- Joins the saddle bracket of a 2.5 t garage jack to the two links that keep it level.
- All positions are measured each way from the jack's centre plane.
- The bracket has a 16 mm reamed bore right across, ending in bosses at 65.5 mm.
- The links, 15 mm thick with 16 mm reamed eyes, stand from 66.5 to 81.5 mm.
- The frame's side plates begin at 88 mm, and the pin travels up and down between them.
- Each link pulls or pushes with up to 43 kN, both the same way, when the load sits on the saddle's edge.
- The links turn about 74° on the pin at each lift.
- It must come out for service, and it works close to a wet, oily floor.
- Quantity: 8,000 a year.

The pin is a short cantilever at each end. From the boss's face to the middle of the link is 8.5 mm, so 43 kN bends it with 366 Nm. At 15.9 mm diameter that is about 930 MPa. Bar sold at 30 HRC would yield, so the pin is 42CrMo4 hardened to 45 HRC after turning, then ground centreless and blackened.

One plain pin runs right through and floats, with 0.1 mm of play in its 16 mm holes. A standard 16 mm circlip at each end holds it and lets it out for service. The grooves start 81.8 mm from the middle, 0.3 mm outside the links. Behind each groove 2.9 mm of pin remains to back the clip.

The whole pin is 171.6 mm long, and its ends stay 2.2 mm short of the side plates. Both ends have a 1 mm chamfer to enter the bores.

CAD program (OpenSCAD, mm):

```openscad
// Link pin.

$fn = 96;

PLAY = 0.1;  // off a shaft that runs in a reamed hole
CLIPS = [  // DIN 471: groove, thickness, lug, width
    [10, [9.6, 1, 3.3, 1.8]],
    [12, [11.5, 1, 3.3, 2.1]],
    [16, [15.2, 1, 3.7, 2.2]],
    [18, [17, 1.2, 3.9, 2.4]],
    [22, [21, 1.2, 4.2, 2.8]],
    [25, [23.9, 1.2, 4.4, 3]],
    [30, [28.6, 1.5, 5, 3.5]],
    [35, [33, 1.5, 5.6, 3.9]]
];
LINK_Y = 84;
LINK_JOG = 2.5;
LINK_PIN_D = 16;
LINK_CLIP = LINK_Y - LINK_JOG + 0.3;
eps = 0.01;

module ring(outer, inner, length, z = 0) {
    translate([0, 0, z])
        difference() {
            cylinder(d = outer, h = length);
            translate([0, 0, -eps])
                cylinder(d = inner, h = length + 2 * eps);
        }
}

d = LINK_PIN_D;
clip_at = LINK_CLIP;
play = PLAY;
end = 3;
chamfer = 1;

clip = [for (c = CLIPS) if (c[0] == d) c[1]][0];
groove = clip[0];
t = clip[1];

module pin() {
    half = clip_at + t + end;
    difference() {
        hull() {
            cylinder(d = d - play, h = 2 * (half - chamfer), center = true);
            cylinder(d = d - play - 2 * chamfer, h = 2 * half, center = true);
        }
        for (z = [clip_at, -clip_at - t - 0.1])
            ring(d + 2, groove, t + 0.1, z);
    }
}

pin();
```
